An air cylinder that only pulls is held together by four M12 tie rods, on a square of 114 mm centred on its axis. At the closed end we need the piece that passes the tie rods' force to the cylinder's mounting. Datum is the cylinder axis. On the inner side lies the aluminium end, 146 mm across, with a central spigot 24.9 mm in diameter and 3.5 mm long. On the outer side comes a 75 mm square steel clevis with an equal spigot. Both must end up on the axis. The pull is 7.5 kN in normal use and 9 kN when the piston lands on its end buffer. The tie rods' nuts bear on the outer side. Dry indoor air; 60 pieces a year.

The force enters at four corners and leaves through the clevis, so this is a plate in bending. I laser-cut it from S355, because the clevis is welded to it.

At 150 mm square it leaves 18 mm from each tie hole's centre to the edge. Two tie rods pull with half of 9 kN, 19.5 mm outside the clevis's side. On a section 150 mm wide and 8 mm thick that gives 4,500 × 19.5 / 1,600 = 55 N/mm².

One reamed 25 mm hole centres both neighbours. Their spigots take 3.5 mm each, so 1 mm stays free between them in the 8 mm plate. The hole is reamed in a jig located on the tie holes, which puts clevis and barrel on one axis. A 0.5 mm chamfer on the cylinder's side leads the spigot in. The tie holes are 12.5 mm.

CAD program (build123d, mm):

```python
"""Cap plate."""

from build123d import *

END_PLATE = 150
END_PLATE_T = 8
CAP_PILOT_D = 25
TIE_PITCH = 114
TIE_HOLE = 12.5


def end_plate(hole):
    with BuildPart() as part:
        with BuildSketch():
            RectangleRounded(END_PLATE, END_PLATE, 2)
        extrude(amount=END_PLATE_T)
        with GridLocations(TIE_PITCH, TIE_PITCH, 2, 2):
            Hole(TIE_HOLE / 2)
        Hole(hole / 2)
    return part.part


with BuildPart() as part:
    add(end_plate(CAP_PILOT_D))
    chamfer(part.edges().filter_by(GeomType.CIRCLE).sort_by_distance((0, 0, END_PLATE_T))[0], 0.5)

result = part.part
```
